Two 3 mm plates of a small walking robot must be held parallel, 50 mm apart face to face. Please design the piece that does it; four are used in each robot, so we need 3,200 a year.

The pieces stand at (±25, ±48) mm from the plates' centre. Each plate has a 3.2 mm hole there, and an M3 x 8 pan screw comes through it from outside. The side of a battery pack runs 7.5 mm from the piece's axis. Beside the front two pieces a leg's hip bracket swings, and at the end of its travel its edge comes to 4.4 mm from the axis. The lower plate with its battery gear, about 4 N, hangs on the four together. When the robot is dragged, that plate is pushed sideways with up to 20 N. Pupils tighten the screws by hand and may take them out often. Use is indoors and dry.

The loads are slight: the sideways push bends each end by 20 / 4 x 25 = 125 N mm, about 10 MPa. What matters is an exact length, threads that survive repeated use and something to hold while a screw is tightened.

Hexagon bar gives the flats for free. I use brass C360, 5 mm across flats, because it cuts and taps cleanly. It leaves 1 mm of wall outside an M3 thread at the flats. Its corners reach 2.9 mm from the axis, so the battery pack is well clear. The hip bracket passes them at 1.5 mm, so the bar shouldn't be made thicker.

The bar is sawn, then faced to 50 mm and drilled and tapped at each end. An 8 mm screw through a 3 mm plate enters 5 mm. The thread is 8 mm deep and the drilling 10 mm, so the screw can't bottom before it clamps. Small chamfers lead the screw in and take the sharp corners off the hexagon's ends.

The part in FreeCAD (millimetres):

```python
"""Pillar."""

import math

import FreeCAD as App
import Part
from FreeCAD import Vector

PILLAR_L = 50
PILLAR_AF = 5
PILLAR_THREAD = 8
PILLAR_DRILLED, PILLAR_CHAMFER = 10, 0.3

c = PILLAR_CHAMFER
corner_r = PILLAR_AF / 2 / math.cos(math.pi / 6)
hexagon = [Vector(corner_r * math.cos(i * math.pi / 3), corner_r * math.sin(i * math.pi / 3), 0) for i in range(6)]
pillar = Part.Face(Part.makePolygon(hexagon + hexagon[:1])).extrude(Vector(0, 0, PILLAR_L))

bore = [(0, 0), (0, -PILLAR_DRILLED - 0.75), (1.25, -PILLAR_DRILLED), (1.25, -PILLAR_THREAD), (1.5, -PILLAR_THREAD), (1.5, -c / 2), (1.5 + c / 2, 0)]
rim = [(PILLAR_AF / 2 - 0.1, 0), (PILLAR_AF / 2 + 0.9, -1), (PILLAR_AF / 2 + 0.9, 0)]
for end_z, outward in ((PILLAR_L, 1), (0, -1)):
    for profile in (bore, rim):
        points = [Vector(r, 0, end_z + outward * h) for r, h in profile]
        face = Part.Face(Part.makePolygon(points + points[:1]))
        pillar = pillar.cut(face.revolve(Vector(0, 0, 0), Vector(0, 0, 1), 360))

result = pillar
Part.show(result)
```
